Each wheel of a cargo robot turns on a fixed stub axle. The axle's end sits in a 10 mm steel plate inside the hull, in a 48 mm hole with two flats 42 apart, and stops 0.5 mm short of the plate's inner face. Outside, the axle has a collar. Your part bears on the plate's inner face and pulls that collar tight.

Interfaces, from the axle's centre line:
- four M8 threads in the axle's end, on a 32 mm circle, 18 deep;
- a 16 mm bore in the axle, out of which the motor's cables come;
- the hull's floor, 52 mm below.

The screws are class 10.9, tightened to 35 N m: about 22 kN each. That clamp keeps the joint shut when a landing tilts the axle with 463 N m, so the part must not yield under it. A ratchet comes from inside the hull, past the cables. It is dry there. We need 160 a year.

This is a thick washer in bending: the screws pull at 16 mm radius, and the plate pushes back at about 28.

I turn it from 42CrMo4, quenched and tempered, with a yield of 650 MPa. It is 64 mm across, so a ring from 48 to 63 mm bears on the plate: 88 kN / 1308 mm² = 67 MPa.

The weakest section runs through the bore and two screw holes and is 64 - 16 - 18 = 30 mm wide. It sees about 430 N m. At 14 mm thick that gives 430,000 / (30 x 14² / 6) = 440 MPa. At 11 mm it would be about 710, and the cap would yield.

The 16 mm bore continues the axle's, with 1 mm chamfers so that the cables don't chafe. Four 9 mm holes clear the screws. The back is flat, so all four heads stand free for the ratchet.

CAD program (build123d, mm):

```python
"""Axle cap. Draws the axle's collar against the axle plate, by screws that a ratchet reaches beside the leads."""

import math
from build123d import *

CLEAR = {3: 3.4, 4: 4.5, 5: 5.5, 6: 6.6, 8: 9, 10: 11}
AXLE_BORE = 16
AXLE_CAP_D = 64
AXLE_CAP_T = 14
AXLE_CIRCLE = 32
AXLE_ANGLES = range(45, 360, 90)
AXLE_CAP = ([(AXLE_CAP_D, 0, 0.5), (AXLE_CAP_D, AXLE_CAP_T, 1)], [(AXLE_BORE, 0, 1), (AXLE_BORE, AXLE_CAP_T, 1)])


def polar(d, degrees):
    return d / 2 * math.cos(math.radians(degrees)), d / 2 * math.sin(math.radians(degrees))


def circle_of(d, angles):
    return [polar(d, a) for a in angles]


def outline(corners, mode=Mode.ADD):
    """A polygon in the open sketch; a third number rounds that corner."""
    face = Face(Wire.make_polygon([c[:2] for c in corners]))
    for c in corners:
        if len(c) > 2 and c[2]:
            face = face.fillet_2d(c[2], [face.vertices().sort_by_distance(c[:2])[0]])
    add(face if face.normal_at().Z > 0 else -face, mode=mode)


def rounds(points, d, z0, z1, mode=Mode.ADD, plane=Plane.XY):
    """Cylinders from z0 to z1 above plane."""
    with Locations(*[plane.location * Pos(*p, (z0 + z1) / 2) for p in points]):
        Cylinder(d / 2, abs(z1 - z0), mode=mode)


def drilled(points, d, z0, z1, plane=Plane.XY):
    rounds(points, d, z0, z1, Mode.SUBTRACT, plane)


def half_section(outside, inside):
    """The closed outline (radius, height) of a turned piece, with its chamfers."""
    corners, points = outside + inside[::-1], []
    for k, (d, z, *chamfer_size) in enumerate(corners):
        here = Vector(d / 2, z)
        beside = [Vector(n[0] / 2, n[1]) for n in (corners[k - 1], corners[(k + 1) % len(corners)])]
        points += [here + (n - here).normalized() * chamfer_size[0] for n in beside] if chamfer_size else [here]
    return [(p.X, p.Y) for p in points]


def section(points):
    with BuildSketch(Plane.XZ) as sketch:
        outline(points)
    return sketch.sketch


def turned(profile, grooves=()):
    revolve(section(half_section(*profile)), Axis.Z)
    for d, z, w in grooves:
        revolve(section([(d / 2, z), (d / 2 + 3, z), (d / 2 + 3, z + w), (d / 2, z + w)]), Axis.Z, mode=Mode.SUBTRACT)


with BuildPart() as cap:
    turned(AXLE_CAP)
    drilled(circle_of(AXLE_CIRCLE, AXLE_ANGLES), CLEAR[8], 0, AXLE_CAP_T)

result = cap.part
```
